Needed: the wheel that takes the drive from a hoist motor's pinion, 2,000 a year.

- Pinion: 24 teeth, module 1.25, 21.1° right hand, 26 mm wide, 65 mm between axes
- Pinion torque 20.5 N m at about 1,400 rpm, both directions, with frequent starts
- Shaft seat: 28.04 mm, with a key 8 x 7 x 18 that stands 3 mm out of the shaft
- Axial room on the shaft: 22 mm between a shoulder and a spacer
- The pinion's axis is set by a spigot with 0.08 mm play, so the mesh must not bind when the centres close up
- Dips in gear oil

Module, helix and centres leave one tooth count: 2 x 65 x cos 21.1° / 1.25 = 97, less 24 gives 73, left hand. 73 is prime, so every wheel tooth meets every pinion tooth and wear evens out.

The tooth force is 2 x 20.5 / 0.0322 = 1,270 N on a 22 mm face. The blank is turned from 16MnCr5 bar, hobbed, broached, case hardened and ground in the bore. At 100 mm across it stays a plain disc, without web or hub.

The 28 mm bore gives 0.04 mm interference on the seat. That grip carries the 62 N m, and the keyway, 3.3 mm deep, leaves 0.3 mm over the key.

Each tooth is thinned by 0.07 module. With the same on the pinion, the mesh has about 0.19 mm backlash, which covers the spigot's play. Bore edges and tips are chamfered 0.5 mm, so that the wheel starts straight on the press.

The part in CadQuery (millimetres):

```python
"""First wheel."""

import math
import cadquery as cq

BREAK = 0.5
CENTRES = 65
BACKLASH = 0.07  # taken off each tooth, in modules; more backlash, as its centres depend on the motor's spigot

module, pinion, count = 1.25, 24, 73
start, end = 32, 54
width = end - start
key_shaft, key_width, key_hub = 28, 8, 3.3  # DIN 6885 A: bore, width, depth in hub

# the helix makes up the centre distance
helix = -math.degrees(math.acos(module * (pinion + count) / 2 / CENTRES))
pitch_diameter = module * count / math.cos(math.radians(helix))
tip_diameter = pitch_diameter + 2 * module


def polar(radius, angle):
    return radius * math.cos(math.radians(angle)), radius * math.sin(math.radians(angle))


def tooth_flank(angle=20):
    """Points (radius, half the tooth's angle) of an involute flank, from the root to just past the tip."""
    pitch = pitch_diameter / 2
    across = math.atan(math.tan(math.radians(angle)) / math.cos(math.radians(helix)))
    tip, root = pitch + 1.15 * module, pitch - 1.25 * module
    half = (math.pi / 2 - BACKLASH) / count + math.tan(across) - across
    radii = [root + (tip - root) * k / 5 for k in range(6)]
    rolls = [math.acos(min(1, pitch * math.cos(across) / r)) for r in radii]
    return [(r, math.degrees(half - math.tan(roll) + roll)) for r, roll in zip(radii, rolls)]


def toothed():
    """A solid gear on z = 0, with a tooth on +x at half width."""
    flank, step = tooth_flank(), 360 / count
    (root, foot), (tip, crest) = flank[0], flank[-1]
    outline = cq.Workplane("XY")
    for k in range(count):
        at = k * step
        outline = (
            outline.spline([polar(r, at - a) for r, a in flank])
            .threePointArc(polar(tip, at), polar(tip, at + crest))
            .spline([polar(r, at + a) for r, a in reversed(flank)])
            .threePointArc(polar(root, at + step / 2), polar(root, at + step - foot))
        )
    twist = math.degrees(2 * width * math.tan(math.radians(helix)) / pitch_diameter)
    return outline.close().twistExtrude(width, twist).rotate((0, 0, 0), (0, 0, 1), -twist / 2)


keyway = cq.Workplane("XY").box(key_shaft / 2 + key_hub, key_width, width, centered=(False, True, False))

wheel = (
    cq.Workplane("XY")
    .circle(tip_diameter / 2)
    .circle(key_shaft / 2)
    .extrude(width)
    .edges("%CIRCLE")
    .chamfer(BREAK)
    .cut(keyway)
    .intersect(toothed())
)

result = wheel
```
